Design the front end of a sliding nozzle sleeve. Drawn back, the sleeve must let a fog cone of 120 degrees out untouched; 30 mm forward, it shapes a straight jet of 50 L/s.

Take the sleeve's front face as datum. The sleeve is 80 in bore and 98 outside. Its front 16 mm carry an M92 × 1.5 male thread, with a 3 mm relief at the shoulder. When it is drawn back, the fixed nozzle's mouth lies 2 mm behind the datum, and the rear surface of the water leaves it at a diameter of 68, at 60 degrees to the axis. A hydraulic cylinder travels with the sleeve; keep within 70 mm of the jet axis.

Expect wet, gritty service and knocks against pipework. 20 a year.

The flare is what matters. The water's rear surface passes a radius of 40.2 mm at 1.6 ahead of the sleeve's face. I start a 60-degree flare there at 1.2 and end it at 6, 97 mm across. It runs parallel to the water and 0.4 mm behind it, so the ring frames the widest fog without touching it.

The bore is 80.4, a little over the sleeve's 80, so the straight jet meets no step that faces it. The ring tightens against the sleeve's shoulder, and 0.2 mm stays free at the sleeve's front face so that only one face seats.

The outside is 102 mm, which leaves 5 mm of wall over the thread. The front edge is rounded to 2 mm against knocks. Ring and thread are turned from 6061-T6 tube in 22 mm of length. As a separate piece it can be changed when its edge is dented, without losing the sleeve's fitted bore.

The model, in FreeCAD:

```python
"""Fog ring. Its flared mouth frames the widest cone of fog and stays clear of it.

z points along the jet, from the ring's rear face on the sleeve's shoulder; the sleeve's front face, the datum, lies at z = 16.
"""

import math
import FreeCAD as App
import Part
from FreeCAD import Vector

PIPE_D = 80
SLEEVE_D = 98
FOG_RING_L = 22
FOG_ANGLE = 60
RING_THREAD, RING_THREAD_L, RING_RELIEF = 92, 16, 3  # M92 x 1.5 between sleeve and fog ring


def sin(degrees):
    return math.sin(math.radians(degrees))


def tan(degrees):
    return math.tan(math.radians(degrees))


out, thread, bore, seat = SLEEVE_D / 2 + 2, RING_THREAD / 2, PIPE_D / 2 + 0.2, RING_THREAD_L + 0.2
chamfer, rounding = 1, 2

# Half the section of the ring, in (radius, z), from the rounded front rim round to its outside.
corners = [(out - rounding, FOG_RING_L), (bore + (FOG_RING_L - seat - 1) * tan(FOG_ANGLE), FOG_RING_L),
           (bore, seat + 1), (bore, seat), (thread + 0.3, seat), (thread + 0.3, seat - RING_RELIEF), (thread, seat - RING_RELIEF),
           (thread, 0), (out - chamfer, 0), (out, chamfer), (out, FOG_RING_L - rounding)]
points = [Vector(r, 0, z) for r, z in corners]
middle = Vector(out - rounding + rounding * sin(45), 0, FOG_RING_L - rounding + rounding * sin(45))
rim = Part.Arc(points[-1], middle, points[0]).toShape()
section = Part.Face(Part.Wire(Part.makePolygon(points).Edges + [rim]))

result = section.revolve(Vector(0, 0, 0), Vector(0, 0, 1), 360)
Part.show(result)
```
